Four of a stepper motor's eight poles need a coil of the opposite sense to the next one of the same phase, 200,000 a year. Four coils in series make a phase that carries 6 A and may have 0.3 ohm, crossovers included; the pole is 54.5 mm long, its plastic lining stands up to 3.87 mm from the pole's middle on each side, the lining at the yoke is 23.9 mm from the motor's axis, and each slot is shared with the coil of the next pole, 45 degrees on. At each end the wire starts on a saddle 1.2 mm high, and at the front it has 6.5 mm above the iron, up to a metal cover; the winding reaches about 110 °C.

The resistance sets the winding. Fifteen turns of 0.8 mm copper are about 2.08 m long: 0.0175 × 2.08 / 0.503 = 0.072 ohm, so four coils make 0.29 and leave a little for the crossovers. At 6 A a pole gets 90 ampere-turns.

It is wound in place with enamelled wire, because a finished coil couldn't pass the pole's shoe. Varnish then fixes it and carries its heat to the iron.

The turns lie in layers of 4, 4, 4 and 3, at a pitch of 0.9 mm for wire that is up to 0.884 mm over its enamel. Every second layer is shifted half a row, so the layers nest at 0.8 mm in the slots. At the ends the wires cross and need 0.95 mm, which brings the top to 4.85 mm. The first turn runs 4.35 mm from the pole's middle, just clear of the lining. Steps from row to row are made in the bends at the far end.

CAD program (CadQuery, mm):

```python
"""Reverse coil."""

import math

import cadquery as cq

SHEET = 0.5
STATOR_SHEETS = 109  # at the nominal thickness: the die gauges the strip and stacks to height
STACK_L = STATOR_SHEETS * SHEET
SADDLE_H = 1.2
WIRE_D = 0.8  # the copper, drawn without its enamel
ROW_PITCH = 0.9  # class F enamel of grade 2 makes the wire 0.884 at most
TURNS, LAYERS, ROWS = 15, 4, 4
LAYER_PITCH, END_PITCH = 0.8, 0.95  # the layers nest in the slots, and cross at the ends
FIRST_SIDE, FIRST_OUT = 4.35, 23.4  # first turn: from the pole's middle, and from the axis
FIRST_H = SADDLE_H + WIRE_D / 2
WIRE_R = 1.2  # bends of the first layer and of the wire between coils


def polar(radius, angle):
    return cq.Vector(radius * math.cos(math.radians(angle)), radius * math.sin(math.radians(angle)), 0)


def coil_runs(sense):
    """The straight runs of a coil, wound layer on layer from the yoke's side: a point on each, its heading, and the radius of the bend into it.
    Every second layer lies half a row further in. The wire steps from row to row in the bends at the far end."""
    up, across = cq.Vector(0, 0, 1), cq.Vector(0, sense, 0)
    turns = [(layer, ROWS - 0.5 - n if layer % 2 else n) for layer in range(LAYERS) for n in range(ROWS)][:TURNS + 1]

    def place(layer, row, side, end):
        high = FIRST_H + layer * END_PITCH
        return cq.Vector(FIRST_OUT - row * ROW_PITCH, side * sense * (FIRST_SIDE + layer * LAYER_PITCH), {"near": high, "face": 0, "far": -STACK_L - high}[end])

    runs = []
    for (layer, row), (next_layer, next_row) in zip(turns, turns[1:]):
        radius = WIRE_R + layer * LAYER_PITCH
        over = (row + next_row) / 2 if next_layer == layer else next_row + (next_row - row) / 2
        runs += [(place(layer, row if runs else -1, 0, "near"), across, radius),
                 (place(layer, row, 1, "face"), -up, radius),
                 (place(layer, over, 0, "far"), -across, radius),
                 (place(next_layer, next_row, -1, "face"), up, radius)]
    return runs


def coil_bends(runs):
    """Each quarter bend between two runs: where it begins, the headings before and after, its radius, and its step to the side."""
    arcs = []
    for (a, coming, _), (b, going, radius) in zip(runs, runs[1:]):
        normal = coming.cross(going)
        arcs.append((a + coming * ((b - a).dot(coming) - radius), coming, going, radius, normal * (b - a).dot(normal)))
    return arcs


sense = -1

runs = coil_runs(sense)
here = runs[0][0]
edges = []
for begin, coming, going, radius, step in coil_bends(runs):
    arc = [begin + coming * polar(radius, a).y + going * (radius - polar(radius, a).x) + step * (a / 90) for a in range(0, 91, 15)]
    edges.append(cq.Edge.makeLine(here, begin))
    if step.Length > 0.01:
        edges.append(cq.Edge.makeSpline(arc, tangents=[coming, going]))
    else:
        edges.append(cq.Edge.makeThreePointArc(*arc[::3]))
    here = arc[-1]
edges.append(cq.Edge.makeLine(here, runs[-1][0]))
path = cq.Wire.assembleEdges(edges)

result = (
    cq.Workplane(cq.Plane(origin=runs[0][0], normal=runs[0][1]))
    .circle(WIRE_D / 2)
    .sweep(path, transition="transformed")
)
```
